In a parts washer, a brass elbow links the pump's outlet to a hose that users bend by hand. The elbow's tail is only plugged into the pump with an O-ring, so something must hold the elbow still and keep the tail in. Take the axis of the elbow's upward port as datum: its top face is 18 mm across, and a hose fitting with a 13.16 mm thread and a 19 mm hexagon screws down onto it. An upright steel housing wall stands 28 mm from the axis, with two M4 threads 30 mm apart and 15 mm above the elbow's face. All of it stands under water-based cleaner. Make 3,000 a year.

The hose fitting already screws down on the elbow, so it can clamp a plate there without further screws. I use a small angle of 2 mm DC01, laser-cut, bent and powder-coated.

The flat leg has a 13.5 mm hole for the thread and lies between elbow and hexagon. It reaches 14 mm beyond the axis, enough to carry the whole hexagon, and its free corners are rounded to 12 mm.

The upright leg meets the housing wall 28 mm from the axis. Two 4.5 mm holes take M4 screws, and the leg rises to 24 mm to leave metal above them. At 44 mm wide, it has 7 mm from each screw's centre to the edge.

Pulls on the hose now go into the housing wall through two screws. The plugged tail only seals.

The model, in build123d:

```python
"""Elbow seat. The spout's hexagon clamps it to the elbow; screwed to the housing, it keeps the spigot in."""

from build123d import *

THIN, THICK = 1.2, 2
M4_CLEAR = 4.5
SEAT_W, SEAT_H, SEAT_NOSE, SEAT_SCREWS, SEAT_SCREW_Z, SEAT_HOLE = 44, 24, 14, 30, 15, 13.5
SPIGOT_COLLAR = 6
ELBOW_ARM = 22


def strip(points, t=THIN):
    """Section of a sheet with square bends, from the corners of its centre line."""
    start, *corners = map(Vector, points)
    with BuildSketch() as section:
        with BuildLine():
            for corner, after in zip(corners, corners[1:]):
                flat = Line(start, corner + (start - corner).normalized() * 1.5 * t)
                start = corner + (after - corner).normalized() * 1.5 * t
                TangentArc(flat @ 1, start, tangent=flat % 1)
            Line(start, corners[-1])
        trace(line_width=t)
    return section.sketch


y = SPIGOT_COLLAR + ELBOW_ARM - THICK / 2
with BuildPart() as seat:
    extrude(Plane.YZ * strip([(-SEAT_NOSE, THICK / 2), (y, THICK / 2), (y, SEAT_H)], THICK), SEAT_W / 2, both=True)
    fillet(seat.edges().filter_by(Axis.Z).group_by(Axis.Y)[0], 12)
    fillet(seat.edges().filter_by(Axis.Y).group_by(Axis.Z)[-1], 3)
    Hole(SEAT_HOLE / 2)
    with Locations(Pos(0, y, SEAT_SCREW_Z) * Rot(X=90)), GridLocations(SEAT_SCREWS, 0, 2, 1):
        Hole(M4_CLEAR / 2, THICK)

result = seat.part
```
